Two of these hold down the battery of a track-survey trolley, one at each end of the pack, between a tray below and a flat bar above.

- The pack is 136 mm high and weighs 2.9 kg. A foam pad lies under it and another on top, each 6 mm thick when free and 4 mm when properly squeezed.
- The squeeze must come out right without measuring.
- The rod's axis is 82 mm from the pack's centre; the pack's end is at 76 mm.
- M4 x 10 screws hold both ends. The lower one first passes 4.5 mm of sheet, the upper one 3 mm.
- The pack is changed now and then, so the joints are undone again.
- 120 a year.

The rod works as a distance piece: when both screws are tight, its length alone sets the squeeze. That length is 136 + 2 x 4 = 144 mm.

Drawn 6061 bar already has a good outside, so the lathe only faces, chamfers and taps the ends. I choose 10 mm. It leaves 1 mm to the pack's end, so the rods also keep the pack from sliding lengthwise, and it gives 3 mm of metal round an M4 thread.

The threads are 10 mm deep. The screws enter by 5.5 mm below and 7 mm above, so neither bottoms before it clamps. Both ends are the same, and the rod can't be fitted the wrong way up.

CAD program (CadQuery, mm):

```python
"""Tie rod."""

import cadquery as cq

PITCH = {3: 0.5, 4: 0.7, 5: 0.8, 6: 1.0}
LEAD_IN = 0.5
BATTERY = (152, 68, 136)
PAD_SET = 4
ROD_D = 10
ROD_L = BATTERY[2] + 2 * PAD_SET


def tapped(body, face, d, depth):
    """A blind metric thread, drilled three pitches deeper."""
    body = body.faces(face).workplane().hole(d, depth)
    return body.faces(face).workplane().hole(d - PITCH[d], depth + 3 * PITCH[d])


ROD_THREAD = 10

rod = (
    cq.Workplane("XY")
    .circle(ROD_D / 2)
    .extrude(ROD_L)
    .faces("<Z or >Z")
    .edges()
    .chamfer(LEAD_IN)
)
rod = tapped(rod, "<Z", 4, ROD_THREAD)
rod = tapped(rod, ">Z", 4, ROD_THREAD)

result = rod
```
